The top beam of a trailer stand is a closed steel box that rests on a central 120 mm post. Its bottom wall needs reinforcing from the inside.

- Bending moment: 30.4 kNm at the post's faces (x = ±60 mm), falling to 17.8 kNm at x = ±145 mm.
- The bare box has a section modulus of 80 cm³ and a yield of 355 MPa. Its top wall gets equal reinforcement.
- The bottom wall is flat to x = ±147 mm and rises beyond. The box is 128 mm wide inside.
- A gas spring passes through a 32 mm hole in the bottom wall at x = 0.
- Rain leaves through 10 mm holes in the bottom wall at x = ±100 mm.
- Two upright plates inside the box stand on this part.
- Quantity: 600 a year.

Bare, the box would see 30.4 kNm / 80 cm³ = 380 MPa at the post's face, which is over yield. A 5 mm plate here, with its equal at the top, raises the section modulus to about 117 cm³ and brings the stress down to 260 MPa.

The plate can stop where the bare box is strong enough again. At x = ±145 mm that is 17.8 / 80 = 223 MPa, so 290 mm is long enough, and it still lies wholly on the flat.

It is 116 mm wide, which leaves 6 mm along each side for the weld. The holes repeat those in the wall below: 32 mm for the gas spring and two of 10 mm for rain. The corners have a 5 mm radius.

S355, the same as the box, is laser-cut in one pass with no bending.

The model, in CadQuery:

```python
"""Belly doubler."""

import cadquery as cq

WEEP_D = 10  # rain leaves the beam by such holes
BELLY_HOLE, BELLY_WEEP_X = 32, 100  # the gas spring passes through the belly
FLANGE_L, FLANGE_W, FLANGE_T = 290, 116, 5  # doublers inside the top and the belly
BEND_R = 5  # radius of the plate's corners


def make_top_doubler():
    return (
        cq.Workplane("XY")
        .box(FLANGE_L, FLANGE_W, FLANGE_T, centered=(True, True, False))
        .edges("|Z")
        .fillet(BEND_R)
    )


belly_holes = (
    cq.Workplane("XY")
    .circle(BELLY_HOLE / 2)
    .extrude(FLANGE_T)
    .pushPoints([(-BELLY_WEEP_X, 0), (BELLY_WEEP_X, 0)])
    .circle(WEEP_D / 2)
    .extrude(FLANGE_T)
)

result = make_top_doubler().cut(belly_holes)
```
